An upright wall in a cleaning station carries a 1 kg vacuum motor on one face and a dust-bag box, about 2.5 kg when full, on the other, each with its weight some 60 mm off the wall; 2,000 are needed a year. Measured forward from the cabinet's back panel and up from the shelf it stands on, the motor's seal, 62 mm in bore, is at 161 and 134 mm, with four 2.9 mm screws on a 65 mm radius at 45 degrees; a 31 mm dust pipe passes at 64 and 189, a 13 mm sensor at 64 and 149, and a cable in a grommet for a 20 mm hole at 46 and 19. The shelf takes screws 46 and 231 mm forward, the back panel 54 and 219 mm up, all 11 mm to the motor's side of the wall; there is room for 263 mm forward and 310 mm up.

Folded sheet suits a wall with two fixing edges and many holes. I use 1 mm galvanised steel, cut by laser and bent, which needs no paint inside the cabinet.

Two flanges 18 mm wide turn to the motor's side, one onto the shelf and one onto the back panel. They stop short of their common corner, so the bends do not collide. The weights partly balance: 25 x 60 - 10 x 60 = 900 N·mm. Over the 165 mm between the rear screws that is under 6 N.

The sheet rises 244 mm above the shelf, enough to back the motor and the box. The air hole is 60 mm, just inside the seal's bore. The dust pipe gets 36 mm and the sensor 14 mm, so neither has to line up exactly. The rear flange has 2.2 mm pilot holes, so tapping screws need no nuts there.

The part in FreeCAD (millimetres):

```python
"""Bulkhead, drawn where it stands in the cabinet: the back panel's inner face is y = -14 and forward is -y; the shelf's top is z = 466; the motor's side is +x, from the wall's face at x = -40."""

import math
import FreeCAD as App
import Part
from FreeCAD import Vector

CLEAR = 3.2
SHEET_PILOT = 2.2  # for 2.9 tapping screws in steel sheet
SHEET = 1  # thickness of this wall's steel
BACK_Y = -14
DUST_HOSE = (34, 30, 120)
GROMMET_HOLE = 20
SHELF_Z = 465
BACK_SCREWS = {"bulkhead": [(-29, 520), (-29, 685)]}
BULKHEAD_X, BULKHEAD_TOP, BULKHEAD_SCREWS = -40, 710, [(-29, -60), (-29, -245)]
BAG_INLET = (-78, 655)
BAG_SWITCH = (-78, 615)
VACUUM_AT = (-175, 600)
VACUUM_SCREW_R = 65
CABLE_PASS = (-60, 485)


def toward(point, distance, degrees):
    return point[0] + distance * math.cos(math.radians(degrees)), point[1] + distance * math.sin(math.radians(degrees))


VACUUM_SCREWS = [toward(VACUUM_AT, VACUUM_SCREW_R, a) for a in (45, 135, 225, 315)]


def flange(a, b, out, up, height, t):
    """A right-angled flange, bent on a radius of t from the line a to b on the sheet's inner face."""
    def at(u, v):
        return a + out * u + up * v

    k = math.sqrt(0.5)
    section = Part.Wire([
        Part.Arc(at(0, 0), at(t * k, t - t * k), at(t, t)).toShape(),
        Part.LineSegment(at(t, t), at(t, height)).toShape(),
        Part.LineSegment(at(t, height), at(2 * t, height)).toShape(),
        Part.LineSegment(at(2 * t, height), at(2 * t, t)).toShape(),
        Part.Arc(at(2 * t, t), at(2 * t * k, t - 2 * t * k), at(0, -t)).toShape(),
        Part.LineSegment(at(0, -t), at(0, 0)).toShape(),
    ])
    return Part.Face(section).extrude(b - a)


X, Y, Z = Vector(1, 0, 0), Vector(0, 1, 0), Vector(0, 0, 1)

x, t = BULKHEAD_X, SHEET
rear, foot = BACK_Y - 2 * t, SHELF_Z + 3 * t

plate = Part.makeBox(t, rear + 270, BULKHEAD_TOP - foot, Vector(x - t, -270, foot))
bulkhead = plate.fuse([
    flange(Vector(x, -270, foot), Vector(x, -30, foot), -Z, X, 18, t),
    flange(Vector(x, rear, foot + 25), Vector(x, rear, BULKHEAD_TOP), Y, X, 18, t),
]).removeSplitter()

wall_holes = [(60, VACUUM_AT), (DUST_HOSE[0] + 2, BAG_INLET), (14, BAG_SWITCH), (GROMMET_HOLE, CABLE_PASS)]
wall_holes += [(CLEAR, p) for p in VACUUM_SCREWS]
holes = [Part.makeCylinder(d / 2, t, Vector(x - t, py, pz), X) for d, (py, pz) in wall_holes]
holes += [Part.makeCylinder(CLEAR / 2, foot - SHELF_Z, Vector(px, py, SHELF_Z), Z) for px, py in BULKHEAD_SCREWS]
holes += [Part.makeCylinder(SHEET_PILOT / 2, BACK_Y - rear, Vector(px, rear, pz), Y) for px, pz in BACK_SCREWS["bulkhead"]]

result = bulkhead.cut(holes)
Part.show(result)
```
